A 15 kg battery has to stand on one of the crane's ballast weights, and this part is what it stands on.

The weight is a solid steel block, 152 mm thick, with a flat top of 410 x 160 mm. Take the middle of that top as datum. The battery's feet are 6 mm thick and have four 9 mm holes at x = ±190 and y = ±50. The part may not overhang the block.

The battery is changed now and then from above, and must stay put while the crane drives over rough ground: count on three times its weight in any direction. Rain and dust are normal. One per crane, 150 a year.

Threads straight in the block would mean drilling and tapping blind holes in a heavy flame-cut slab. A small plate is easy to tap, and is then welded on top.

It is laser-cut S235, 398 x 144 mm. That leaves a ledge of 6 mm at the ends and 8 mm along the sides of the block, where the weld can lie without overhanging.

The four M8 threads go right through at x = ±190, y = ±50. The plate is 19 mm thick. An M8 x 20 screw through the 6 mm foot engages 14 mm of thread and still ends 5 mm above the block, so it cannot bottom out before it clamps. Three times the battery's weight is 440 N, which is little for four M8.

The holes lie only 9 mm from the plate's ends, since the battery's feet are nearly as long as the block. The corners are rounded to 12 mm.

The model, in OpenSCAD:

```openscad
// Pack seat.

$fn = 96;

T19 = 19.05;
TOWER = [410, 160];
PACK_SCREWS = [380, 100];
eps = 0.01;

module grid(dx, dy) {
    for (sx = [-1, 1], sy = [-1, 1])
        translate([sx * dx / 2, sy * dy / 2])
            children();
}

module oblong(x, y, r) {
    offset(r)
        square([x - 2 * r, y - 2 * r], center = true);
}

difference() {
    linear_extrude(T19)
        oblong(TOWER[0] - 2 * 6, TOWER[1] - 2 * 8, 12);
    grid(PACK_SCREWS[0], PACK_SCREWS[1])
        translate([0, 0, -eps])
            cylinder(d = 8, h = T19 + 2 * eps);
}
```
